This is the main beam of a lifting arm. It pivots on a column and carries the elbow at its front end.

Positions run from the column pivot, forward positive. Bearing bosses, 85 mm across, pass through the beam at 0 and at 1,450 mm. An air cylinder pushes up from below at 350 mm. Behind the pivot, two 25 mm sleeves at -442 and -708 mm take the studs of balance weights. A hose conduit hangs underneath on clips with M4 screws at 625, 855 and 1,080 mm.

The elbow loads the front boss with 4.9 kN downward, pushes it back along the beam with up to 31 kN, and twists the beam with up to 4.1 kN·m. The fork at the column is 220 mm wide inside. A fixed 20 mm rod crosses it 92.5 mm above the pivot, while the beam swings from 22° down to 32° up. Sixty a year.

Twist rules out an open section. A 200 x 100 x 4 hollow section in S355 sees 4.1 kN·m / (2 x 188 cm² x 4 mm) = 27 MPa from it. Bending is greatest over the cylinder: with the bar level, 4.9 kN x 1.1 m = 5.4 kN·m, or 66 MPa. The push along the beam adds 31 kN / 23 cm² = 13 MPa.

The section lies flat. Its 200 mm width leaves 10 mm on each side in the fork. At 32° the rod is 78 mm from the beam's centre line, so a height of 100 mm still clears it by 18 mm.

The bar is sawn to 2,245 mm. That leaves 12 mm of wall in front of the front boss and 19 mm behind the last sleeve. The holes for bosses and sleeves are cut 0.2 mm large, in line through both walls in a jig, so that the welded pivots start out parallel. The clip screws are tapped straight into the 4 mm underside.

The model, in CadQuery:

```python
"""Lower bar. The origin is the column pivot and X runs backward, so positions forward of the pivot are negative here."""

import cadquery as cq


def both(v):
    return -v, v


BAR_LENGTH = 1450
CLIP_SCREW = 4
BAR_W, BAR_H, BAR_WALL, BAR_R, BAR_END, TAIL = 200, 100, 4, 8, 55, 740
BOSS_D = 85
WEIGHT_AT = 575
WEIGHT_STUD = 133
SLEEVE_D = 25
BAR_CLIPS = (-1080, -855, -625)


def across_bar(d, xs):
    return cq.Workplane("XZ").pushPoints([(x, 0) for x in xs]).circle(d / 2).extrude(BAR_W / 2 + 1, both=True)


def bar(w, h, r):
    return (
        cq.Workplane("YZ", origin=(-BAR_LENGTH - BAR_END, 0, 0))
        .rect(w, h)
        .extrude(BAR_LENGTH + BAR_END + TAIL)
        .edges("|X")
        .fillet(r)
    )


clip_holes = (
    cq.Workplane("XY", origin=(0, 0, -BAR_H / 2 - 1))
    .pushPoints([(x, 0) for x in BAR_CLIPS])
    .circle(CLIP_SCREW / 2)
    .extrude(BAR_WALL + 1)
)

tube = (
    bar(BAR_W, BAR_H, BAR_R)
    .cut(bar(BAR_W - 2 * BAR_WALL, BAR_H - 2 * BAR_WALL, BAR_R - BAR_WALL))
    .cut(across_bar(BOSS_D + 0.2, (0, -BAR_LENGTH)))
    .cut(across_bar(SLEEVE_D + 0.2, [WEIGHT_AT + x for x in both(WEIGHT_STUD)]))
    .cut(clip_holes)
)

result = tube
```
